The console of a standing robot hangs on two pins, one that carries it and one that keeps it level. A pair of ears under the console holds both. Datum: the carrying pin's axis, in the console's own frame, x rearward and z up.

The carrying pin is 10 mm and runs in flanged bushes with a 12 mm outside diameter, one pressed into each ear from outside. The levelling pin, also 10 mm, sits 22.9 mm ahead and 16.1 mm above, and does not turn in the ears. Above is a flat steel pad, its underside at z = 52, spanning x = -42 to x = +34. The pair is 40 mm over its outer faces, with at least 27.5 mm between.

With 300 N resting on the console's rear edge, each ear takes 1.25 kN at the carrying pin, 1.1 kN at the other and 27 N m at the pad. Make 2,000 a year.

Two holes 28 mm apart and a welded foot above them suggest a plain flat plate. I use 6 mm S355, laser cut, which leaves 28 mm between the pair.

The outline is a band drawn tight round what matters: a 14 mm radius at the carrying pin, 12 mm at the levelling pin, and a foot 40 mm long under the pad from x = -24 to x = +16. At the foot, 27 N m over a 40 x 6 section gives 17 MPa. The levelling pin bears 1,100 / (10 x 6) = 18 MPa.

The distance between the holes sets how level the console stays, and both ears must share each pin. So the 12 mm bush seat and the 10 mm hole are reamed through the pair in line after welding to the pad. Both have 0.5 mm lead-in chamfers, for pressing in the bush and entering the pin. On each ear's left face alone, they would suit the pins, which enter from the left, and the left ear's bush, but the right ear's bush would meet a sharp edge. So the bush seat is chamfered on both faces, which keeps the two ears alike and leaves 5 mm of full seat. The chamfers are cut in the flat plates, 13 mm and 11 mm across, while a countersink still reaches every face; reaming then leaves them 0.5 mm.

CAD program (CadQuery, mm):

```python
"""Yoke ear. Two of them hang under the pad, and each holds both pins.

The origin is the carrying pin's axis, on the ear's right face; x points rearward, y up (the brief's z) and z to the left, through the thickness.
"""

import math
import cadquery as cq

LEAD_IN = 0.5


def toward(start, length, angle):
    """The point (x, z) that lies so far from start, at that angle above +x."""
    return (start[0] + length * math.cos(math.radians(angle)), start[1] + length * math.sin(math.radians(angle)))


def band(circles):
    """The outline that a string round these circles (x, y, radius), taken anticlockwise, makes."""
    turns = []
    for a, b in zip(circles, circles[1:] + circles[:1]):
        turns.append(math.degrees(math.atan2(b[1] - a[1], b[0] - a[0]) - math.acos((a[2] - b[2]) / math.dist(a[:2], b[:2]))))
    outline = cq.Workplane("XY").moveTo(*toward(circles[0], circles[0][2], turns[-1]))
    for k, a in enumerate(circles):
        if k:
            outline = outline.lineTo(*toward(a, a[2], turns[k - 1]))
        if a[2]:
            middle = turns[k - 1] + (turns[k] - turns[k - 1]) % 360 / 2
            outline = outline.threePointArc(toward(a, a[2], middle), toward(a, a[2], turns[k]))
    return outline.close()


LEVEL_CRANK, LEVEL_ANGLE = 28, 150  # from the carrying pin to the levelling pin; the angle is from the horizontal, and the console's own x is pitched CONSOLE_PITCH above that
PIN_D = 10
FORK_T = 6
CONSOLE_PITCH = 5
CONSOLE_RIM = 66
PLATE_T = 6
PAD_T = 8
PLATE_Z = CONSOLE_RIM - PLATE_T
PAD_Z = PLATE_Z - PAD_T
PAD_X = -4

link = toward((0, 0), LEVEL_CRANK, LEVEL_ANGLE - CONSOLE_PITCH)

ear = band([(0, 0, 14), (PAD_X + 20, PAD_Z, 0), (PAD_X - 20, PAD_Z, 0), (*link, 12)]).extrude(FORK_T)
ear = (
    ear.faces(">Z").workplane(origin=(0, 0, 0))
    .hole(PIN_D + 2)
    .edges(cq.selectors.RadiusNthSelector(0))
    .chamfer(LEAD_IN)  # at both mouths: the right ear's bush goes in from the right face
)
ear = (
    ear.faces(">Z").workplane(origin=(0, 0, 0))
    .pushPoints([link])
    .cskHole(PIN_D, PIN_D + 2 * LEAD_IN, 90)
)

result = ear
```
